The lift arm of a cart loader turns about a 75 mm pin at its head. I need the hub that joins the pin to the arm's plates.

Use the arm's middle plane as datum. The plates lie from 36 to 56 mm on both sides and will be cut to fit the hub; their rounded head has an 82 mm radius about the pin. On the near side a link plate starts at 60 mm, and its bush flange reaches in to 57.5 mm and must run against the hub with 0.5 mm of play. On the far side a bush flange stands at 76.5 mm and wants 1.5 mm of play.

The pin must turn with the arm, held by one radial M16 screw at the middle of the hub's length. The lift cylinder loads the joint with up to 65 kN when it pulls, and with up to 87 kN when its holding valve locks it. Each arm has one, so 600 a year.

The play on each side places the hub's ends at 57 mm near and 75 mm far, so it is 132 mm long and sits off-centre in the arm. It is turned from S355 hollow bar, which welds readily to the plates, and finish-bored to 75 mm after welding has pulled it about.

The outside is 130 mm. That leaves 17 mm of plate round it, and a 27.5 mm wall, deep enough for the M16 thread to hold the pin. Pressure in the bore is only 87,000/(75 × 132) = 8.8 MPa.

The near end needs care. The plate's face is at 56 mm and the link starts at 60 mm, so a fillet weld would foul it. I turn an 8 mm bevel there. It forms the groove of a weld that can be dressed flush. The far end stands 19 mm proud of its plate, where a fillet fits, and has only a 1 mm chamfer.

The part in build123d (millimetres):

```python
"""Top hub. Its far end lies on z = 0, 75 mm from the arm's middle plane; z runs toward the near end."""

from collections import namedtuple
from build123d import *

Boss = namedtuple("Boss", "od bore length mouth", defaults=(1,))  # mouth: the chamfer of its bore
Bush = namedtuple("Bush", "bore wall length flange closes", defaults=(0,))  # closes: what its bore loses when it is pressed in
Drilled = namedtuple("Drilled", "place d depth pitch thread flat", defaults=(0, 0, False))


def radial(angle, r, z=0):
    """A place at radius r whose z points outward."""
    return Rot(0, 0, angle) * Pos(r, 0, z) * Rot(0, 90, 0)


LEG_Z = 122
CHANNEL = 94
PLAY = 0.5
INNER_Z = LEG_Z - CHANNEL / 2
BREAK = 1
BIG = 75
BIG_BUSH = Bush(BIG, 2.5, 40, 90)
BIG_GAP = BIG_BUSH.wall + PLAY
SIDE_T = 15
WRIST_HUB = Boss(130, BIG, 2 * INNER_Z)
TOP_HUB = Boss(130, BIG, 2 * INNER_Z - SIDE_T - BIG_GAP)
HUB_BEVEL = 8  # the groove of a weld that is dressed flush
UP = (Align.CENTER, Align.CENTER, Align.MIN)
DOWN = (Align.CENTER, Align.CENTER, Align.MAX)
OVER = Rot(180, 0, 0)


def half_section(*points):
    with BuildSketch(Plane.XZ, mode=Mode.PRIVATE) as shape:
        Polygon(*points, align=None)
    return shape.sketch


def drill(holes):
    for hole in holes:
        core = hole.d - hole.pitch
        with Locations(hole.place):
            Cylinder(core / 2, hole.depth, align=DOWN, mode=Mode.SUBTRACT)
            if hole.pitch:
                Cylinder(hole.d / 2, hole.thread, align=DOWN, mode=Mode.SUBTRACT)
        if not hole.flat:
            with Locations(hole.place * Pos(0, 0, -hole.depth) * OVER):
                Cone(core / 2, 0, 0.3 * core, align=UP, mode=Mode.SUBTRACT)


def cut_groove(groove, from_d):
    a, b, end = groove.d / 2, from_d / 2, groove.start + groove.width
    revolve(half_section((a, groove.start), (b, groove.start), (b, end), (a, end)), Axis.Z, mode=Mode.SUBTRACT)


def through_wall(boss, angle, z, d, pitch):
    """A tapped hole from a boss's outside into its bore."""
    depth = (boss.od - boss.bore) / 2 + 3 * pitch
    return Drilled(radial(angle, boss.od / 2, z), d, depth + 1, pitch, depth)


def bevelled(size, bevel):
    """A boss's half outline, from its lower face round the outside to its upper one."""
    r = size.od / 2
    return [(r - BREAK, 0), (r, BREAK), (r, size.length - bevel), (r - bevel, size.length)]


HUB_HOLES = {hub: [through_wall(hub, 0, hub.length / 2, 16, 2)] for hub in (WRIST_HUB, TOP_HUB)}
size = TOP_HUB
holes = HUB_HOLES[TOP_HUB]
flat = None
groove = None
bevel = HUB_BEVEL

with BuildPart() as part:
    revolve(half_section((size.bore / 2, 0), *bevelled(size, bevel), (size.bore / 2, size.length)), Axis.Z)
    chamfer(part.edges().filter_by(GeomType.CIRCLE).group_by(SortBy.RADIUS)[0], size.mouth)
    if flat:
        split(bisect_by=Plane.YZ.offset(flat), keep=Keep.BOTTOM)
    if groove:
        cut_groove(groove, size.bore - 1)
    drill(holes)

result = part.part
```
